Fleece, cloth and fibre sheet are pierced and carried by eight of these in a gripper. Distances run along the needle from the bottom of its seat, with the needle fully out.
- Seat: 2.05 bore, 6.3 deep; an M2 set screw bears on the side at 3.1.
- Guide: 2.3 bore from 7.0 to the contact face, whose middle is at 26.0.
- The needle meets that face at 30°, and its tip must stand 2.5 above it, measured square.
- It withdraws by 7 and is changed from the front.
- Driving force: 11.3 N each at 6 bar, up to 19 N at 8 bar. Sheet load: 1.24 N across the needle.
- Some goods are abrasive; the air may be damp.
- Demand is 8,000 a year, plus spares.

A height of 2.5 at 30° is 5.0 along the needle, so it is 26.0 + 5.0 = 31 long. The shaft is 2 mm, a size that runs freely in the guide and fits the seat closely.

I cut it from 420 stainless wire, turn the point, then harden and grind it: hard against abrasive fibre, stainless against damp. The point tapers over 9 mm to a 0.2 flat. Under 19 N that flat sees about 600 MPa, which the hardened steel takes.

The worst bending comes with the whole 1.24 N at the very tip. Half a millimetre back, where the point is 0.3 thick, it gives 32 x 1.24 x 0.5 / (π x 0.3³) = 234 MPa, still low for this steel. A small chamfer at the butt helps it find its seat from the front.

CAD program (CadQuery, mm):

```python
"""Needle."""

import cadquery as cq

NEEDLE_D, POINT_L, POINT_D = 2, 9, 0.2
NEEDLE_L, BUTT_CHAMFER = 31, 0.2

radius = NEEDLE_D / 2
needle = (
    cq.Workplane("XZ")
    .polyline([
        (0, 0),
        (radius - BUTT_CHAMFER, 0),
        (radius, BUTT_CHAMFER),
        (radius, NEEDLE_L - POINT_L),
        (POINT_D / 2, NEEDLE_L),
        (0, NEEDLE_L),
    ])
    .close()
    .revolve(360, (0, 0, 0), (0, 1, 0))
)

result = needle
```
